The robot's base plate needs a foot under each end, 200 a year. Measure x inward from the machine's end, y forward from its rear face, z up from the bench. The base's underside lies at z = 10 and has M5 threads, 12 mm deep, at x = 65, y = 51.5 and 151.5. The racks are centred at y = 138; the body ends at y = 203. Take the whole machine with full racks, about 620 N, on one foot.

The next instrument's locating plate slides 25 mm in from the end, directly under the base, through an opening 150 wide and 4 high, from z = 6 to 10, centred at y = 101.5. Customers may add M6 risers or bench bolts at x = 95, y = 21.5 and 181.5, and a shield on M5 screws in the front and rear edges at x = 50, z = 5. Ethanol reaches it.

A flat plate does all of this: 130 × 203 × 10 mm, sawn from 6061-T6 bar, then milled, drilled and anodised against spills.

It runs the full depth of the body, so its front edge stands 65 mm ahead of the racks' centres and the machine doesn't tip towards the user.

Strength doesn't set the thickness: 620 N / (130 × 203) is only 0.02 MPa. The features do. The recess for the locating plate takes 4 mm from the top and leaves 6. The two M5 screws come from below, with heads sunk 5.5 mm so that nothing touches the bench, which leaves 4.5 mm under each head. The shield's M5 threads, 12 mm deep, run in the middle of the edge with 2.5 mm of metal above and below.

The M6 threads go right through. All holes are symmetrical front to back, so one part, turned half round, fits both ends.

CAD program (OpenSCAD, mm):

```openscad
// Foot. The origin is the middle of its underside; +x points out to the machine's end,
// which lies at x = 65.

$fn = 96;

CLEAR = 5.5;  // M5 clearance hole
SINK = 10;  // M5 counterbore
DEPTH = 203;
FOOT_L = 130;
FOOT_H = 10;
FOOT_SCREWS = [[0, -50], [0, 50]];
EPS = 0.01;

// Vertical cylinders at points, between two heights.
module holes(d, start, end, at) {
    for (p = at)
        translate([p[0], p[1], start])
            cylinder(h = end - start, d = d);
}

module rectangle_rounded(x, y, r) {
    offset(r = r)
        square([x - 2 * r, y - 2 * r], center = true);
}

difference() {
    translate([-FOOT_L / 2, -DEPTH / 2, 0])
        cube([FOOT_L, DEPTH, FOOT_H]);

    // takes the plate that locates the next instrument
    translate([FOOT_L / 2, 0, FOOT_H - 4])
        linear_extrude(4 + EPS)
            rectangle_rounded(50, 150, 8);

    holes(CLEAR, -EPS, FOOT_H + EPS, FOOT_SCREWS);
    holes(SINK, -EPS, 5.5, FOOT_SCREWS);
    holes(6, -EPS, FOOT_H + EPS, [[-30, -80], [-30, 80]]);  // M6 for risers or bench bolts

    for (s = [-1, 1])  // M5 for the optional shield
        translate([15, s * (DEPTH / 2 - 12), FOOT_H / 2])
            rotate([-s * 90, 0, 0])
                cylinder(h = 12 + EPS, d = 5);
}
```
